- Rear cover of a sink cabinet. Behind it are pump, heater and wiring, so an adult with simple tools must be able to take it off, and a child must not.
- It lies against the frame's flat back, 900 mm wide and 495 mm high. Metal bars 25.4 mm wide run along all four edges, with 2 mm walls and a screw boss along their centre lines.
- The countertop overhangs this face by 14 mm, directly above the frame; nothing may stand out further.
- A pull of 100 N at any edge must not free it.
- Splashes, disinfectant, 15 K of warming.
- Yearly need: 500.

A cover that comes off for service is best laid on the frame and screwed. It is 6 mm HDPE sheet, routed to 896 x 491 mm with 6 mm corner radii. That keeps its edge 2 mm inside the frame's outline and clear of the countertop.

Sixteen holes follow the bars' centre lines: four along each rail, 220 mm apart, and four up each post, 140 mm apart. Pan-head screws of 4.2 mm, each on a 12 mm washer, 1 mm thick, bring the total thickness to 10.5 mm of the 14 allowed.

The holes are 6.5 mm wide, which gives 1.15 mm of play each way. At the posts' end holes, 485 mm from the middle, the plastic outgrows the aluminium by 485 x 15 x 0.00013 = 0.95 mm over the full 15 K. Holes of 6 mm would give 0.9 mm of play, 0.05 mm too little. An 8 mm head alone would not always cover the 6.5 mm hole, whose edge can lie 3.25 + 1.15 = 4.4 mm from the screw's axis; the washer reaches 6 mm. With 100 N on one head, the plastic under the washer sees about 1.3 MPa. How far an edge lifts between screws is to be tested.

CAD program (CadQuery, mm):

```python
"""Back panel."""

import cadquery as cq

BAR = 25.4
HALF = BAR / 2
WIDTH = 900
HEIGHT = 495
POST_X = WIDTH / 2 - HALF
SIDES = (-1, 1)
PANEL_T = 6
BACK_SCREWS, BACK_POST_SCREWS, BACK_HOLE = (-330, -110, 110, 330), (-210, -70, 70, 210), 6.5  # room for 15 K of warming, under 12 mm washers
BACK_FIXINGS = [(x, s * (HEIGHT / 2 - HALF)) for x in BACK_SCREWS for s in SIDES] + [(s * POST_X, z) for z in BACK_POST_SCREWS for s in SIDES]

result = (
    cq.Workplane("XY")
    .box(WIDTH - 4, HEIGHT - 4, PANEL_T, centered=(True, True, False))
    .edges("|Z")
    .fillet(6)
    .faces(">Z")
    .workplane(origin=(0, 0, PANEL_T))
    .pushPoints(BACK_FIXINGS)
    .hole(BACK_HOLE)
)
```
